We need the short cross members that tie the two sides of each cabinet pedestal together in a 485 kg printing machine.

Each one runs between two parallel 40 mm square tubes whose facing sides are 526 mm apart. Top and bottom must lie flush with those tubes, because floors and plates lie across them. Four members sit low and also carry the castors: a castor's swivel axis is 18 mm in from one end, and its wheel trails 35 mm. Assume a floor so uneven that two opposite castors carry the whole machine, so 2,380 N on one. One of these four also carries two upright 40 mm square posts for the switchgear, 200 mm either side of its middle. The other two members sit high and only tie.

The frame is welded and then coated. It stands indoors, with some solvent about. We need 360 a year.

The job is a short beam with its load close to one end. With the castor swung inward, the wheel stands 53 mm from the end, and the moment is 2,380 × 53 × 473 / 526 = 113 N m.

I use the 40 x 40 x 3 mm S235 tube of the frame itself. Its section modulus is about 4,650 mm³, so the stress is about 24 MPa. A thinner wall would carry that too, but 3 mm welds easily to its neighbours and keeps one tube in stock.

The length is 526 mm, sawn square at both ends, so that each end lands on the flat of a tube's side; that tube's rounded corners leave a groove for the weld above and below. There are no holes: the castor plates and posts are welded on. That lets one piece serve all six places, high and low, with nothing to mix up in the welding jig.

The model, in CadQuery:

```python
"""Tie rail."""

import cadquery as cq

WIDTH = 1700
KNEE_X = 240
SKIN = 2
TUBE, TUBE_WALL, TUBE_R = 40, 3, 5  # the welded inner frame
OUTER_X, INNER_X = WIDTH / 2 - SKIN - TUBE / 2, KNEE_X + SKIN + TUBE / 2
PEDESTAL_SPAN = OUTER_X - INNER_X
TIE_RAIL = PEDESTAL_SPAN - TUBE


def box_tube(length):
    bore = TUBE - 2 * TUBE_WALL
    outer = cq.Workplane("XY").box(length, TUBE, TUBE).edges("|X").fillet(TUBE_R)
    inner = cq.Workplane("XY").box(length, bore, bore).edges("|X").fillet(TUBE_R - TUBE_WALL)
    return outer.cut(inner)


result = box_tube(TIE_RAIL)
```
